In our servo a gear turns right above the motor pinion, on the same axis, and its lower bush needs something to stand on. Millimetres, z up from the deck recess where this piece sits; the recess is Ø24 and 0.8 deep.

The motor pinion, Ø6.6, spins at z=0.6 to 4.1. Its wheel, Ø34.9, comes in from an axis 20 away at -x, z=1.1 to 3.6. The bush is Ø6.03×4.5 and its flange must rest at z=10.7; it takes about 130 N sideways. The gear above has a hollow hub, bore 13, from z=4.2 to 12.2, and a recess of Ø26.5 under its web up to z=5.7.

The motor hangs under the deck on two M2.5 screws from above at y=±9.5; their heads are 2.5 high. A 2 mm dowel at x=9.5 must clock motor, deck and this piece. Greased, sealed in; 800 a year.

What's needed is a table with an opening underneath. The load is small, but the bush must stay upright and on the motor's axis, so foot and tower are one piece of 7075-T6, turned and then milled open on one side.

The foot is 23.97 mm across and centres itself in the recess. At 2.5 mm thick it puts the screw heads' tops at z = 5.0, 0.7 mm under the gear's web. The same screws hold bridge and motor, and the dowel is tight in the foot.

The tower is 12 mm across, 0.5 mm a side inside the hollow hub, and 10.7 mm high. That leaves 3 mm of wall round the bush. Below the bush a room of 7.5 × 4.6 mm clears the motor pinion. A window of 18 mm radius about the wheel's axis, 4.3 mm high, lets the wheel in with 0.5 mm at its tips. More than half of the tower's ring still stands on the foot.

CAD program (OpenSCAD, mm):

```openscad
// Pin bridge. Carries gear 2's lower bush above the motor pinion, and is open toward wheel 1.

$fn = 180;
eps = 0.01;

LID_H = 4.5;
CASE_H = 45;
LID_Z = 0.5;
CASE_Z = LID_Z + LID_H;
COVER_Z = CASE_Z + CASE_H;
EDGE_BREAK = 0.5;
LEAD_IN = 0.3;
M2_5_CLEARANCE = 2.9;
OUTPUT_X = -24;
MIDDLE_X = OUTPUT_X + 24;
MOTOR_X = MIDDLE_X + 20;  // the motor and gear 2 above it
BOSS_FACE = 19;
DECK_Z = 37;
DOWEL_D = 2;
WHEEL_1_FACE = 2.5;
PINION_1_FACE = 4;
PINION_3_FACE = 12.1;
COUPLING_1_LENGTH = WHEEL_1_FACE;
COUPLING_2_LENGTH = 7.7;
COUPLING_3_LENGTH = 6.8;
PILOT_PLAY = 0.03;
BELL_H = 15.2;
SHIM_T = 0.3;
WHEEL_GAP = 0.6;
END_PLAY = 0.2;
STACK_PLAY = 0.1;
GEAR_1_Z = CASE_Z + DECK_Z + SHIM_T;
WHEEL_2_Z = GEAR_1_Z + WHEEL_1_FACE + WHEEL_GAP;
PINION_2_Z = WHEEL_2_Z + BELL_H - COUPLING_2_LENGTH;
PINION_3_Z = GEAR_1_Z + COUPLING_1_LENGTH + PINION_1_FACE + STACK_PLAY + SHIM_T;
WHEEL_3_Z = PINION_3_Z + PINION_3_FACE;
PINION_3_TOP = WHEEL_3_Z + COUPLING_3_LENGTH;  // stands proud of its wheel, and takes the thrust
REAM_STOCK = 0.2;
REAM_STOP = 0.5;
FAR_BUSH_OUTSIDE = 6;
FAR_BUSH_SEAT_DEPTH = 5.3;
BUSH_FLANGE_T = COVER_Z + BOSS_FACE - (PINION_3_TOP + END_PLAY);
BRIDGE_D = 24;
BRIDGE_FOOT_T = 2.5;
BRIDGE_SUNK = 0.8;
TOWER_D = 12;
BRIDGE_ROOM_D = 7.5;
BRIDGE_ROOM_H = 4.6;
BRIDGE_WINDOW_R = 18;
BRIDGE_WINDOW_H = 4.3;
BRIDGE_Z = CASE_Z + DECK_Z - BRIDGE_SUNK;
BRIDGE_H = PINION_2_Z - SHIM_T - BUSH_FLANGE_T - BRIDGE_Z;
MOTOR_SCREW_PITCH = 19;
MOTOR_SCREWS = [for (side = [-1, 1]) [0, side * MOTOR_SCREW_PITCH / 2]];
MOTOR_DOWEL = [MOTOR_SCREW_PITCH / 2, 0];

// The room of a hole that goes down from z = 0.
module drilled(d, depth) {
    translate([0, 0, -depth])
        cylinder(h = depth + eps, d = d);
}

// The lead-in chamfer of a hole that goes down from z = 0.
module mouth(d, size = LEAD_IN) {
    translate([0, 0, -size - eps])
        cylinder(h = size + 2 * eps, r1 = d / 2 - eps, r2 = d / 2 + size + eps);
}

module pin_seat(d, foot) {
    drilled(d, foot - REAM_STOP);
    drilled(d - REAM_STOCK, foot);
    mouth(d);
}

// The foot and the tower, with the tower's top edge broken.
module body() {
    foot_r = (BRIDGE_D - PILOT_PLAY) / 2;
    tower_r = TOWER_D / 2;
    rotate_extrude()
        polygon([
            [0, 0],
            [foot_r, 0],
            [foot_r, BRIDGE_FOOT_T],
            [tower_r, BRIDGE_FOOT_T],
            [tower_r, BRIDGE_H - EDGE_BREAK],
            [tower_r - EDGE_BREAK, BRIDGE_H],
            [0, BRIDGE_H]
        ]);
}

difference() {
    body();

    // room for the motor pinion
    translate([0, 0, -eps])
        cylinder(h = BRIDGE_ROOM_H + eps, d = BRIDGE_ROOM_D);

    // window toward wheel 1
    translate([MIDDLE_X - MOTOR_X, 0, -eps])
        cylinder(h = BRIDGE_WINDOW_H + eps, r = BRIDGE_WINDOW_R);

    // seat of the bush
    translate([0, 0, BRIDGE_H])
        pin_seat(FAR_BUSH_OUTSIDE, FAR_BUSH_SEAT_DEPTH);

    // motor screws
    for (p = MOTOR_SCREWS)
        translate([p.x, p.y, -eps])
            cylinder(h = BRIDGE_FOOT_T + 2 * eps, d = M2_5_CLEARANCE);

    // motor dowel, from below
    translate(MOTOR_DOWEL)
        rotate([180, 0, 0]) {
            drilled(DOWEL_D, BRIDGE_FOOT_T + eps);
            mouth(DOWEL_D);
        }
}
```
